Wanted: the part that holds a fixed wheel axle in the groove of an aluminium block, and keeps it from turning. Datum: the groove's centre line, seen from below.

- The axle has a flat 9.2 mm wide, which stands 0.5 mm proud of the block's underside. The block is 34 mm wide along the axle.
- Four M6 threads in the block at (±14, ±9), x across the axle. The screws are tightened to 4.5 N m.
- Two bolt heads in 11 mm recesses at (-27, ±9) must stay reachable.
- The motor's reaction on the axle is 12 N m at peak, in both directions.
- It sits close to wet, wiped floors.
- 100 a year.

At 4.5 N m an M6 screw pulls about 4.5/(0.2 x 0.006) = 3.75 kN, so four press with 15 kN. On a flat 9.2 mm wide that resists rocking up to about 15,000 x 0.0046 = 69 N m, far above the motor's 12.

The same force bends the plate between its screws. At the middle the moment is 7.5 kN x (14 - 2.3) mm = 88 N m. With 34 mm width and 8 mm thickness that gives 242 MPa, which S355 bears. A 6 mm plate would see 430 MPa and yield.

It is 42 mm long, so its edge stops 0.5 mm short of the bolt recesses. The 34 mm width matches the block and uses the whole supported length of the flat. The outline is laser cut and the 6.6 mm holes are drilled in a jig. Deburring and blackening finish it; the thin black film needs some oil near wet floors.

The model, in CadQuery:

```python
"""Clamp plate."""

import cadquery as cq

CLEAR = {2.5: 2.9, 3: 3.4, 4: 4.5, 6: 6.6, 12: 13}  # clearance holes


def corners(x, y, at=(0, 0)):
    """Four places, x and y to either side of a middle."""
    return [(at[0] + i * x, at[1] + k * y) for i in (-1, 1) for k in (-1, 1)]


BLOCK_W = 34
BOLT_Y = 9
CLAMP_L, CLAMP_T, CLAMP_SCREWS = 42, 8, corners(14, BOLT_Y)  # tightened to 4.5 N m; it leaves the long bolts free


plate = (
    cq.Workplane("XY")
    .rect(CLAMP_L, BLOCK_W)
    .extrude(CLAMP_T)
    .edges("|Z")
    .fillet(3)
    .faces(">Z")
    .workplane(origin=(0, 0, CLAMP_T))
    .pushPoints(CLAMP_SCREWS)
    .hole(CLEAR[6])
)

result = plate
```
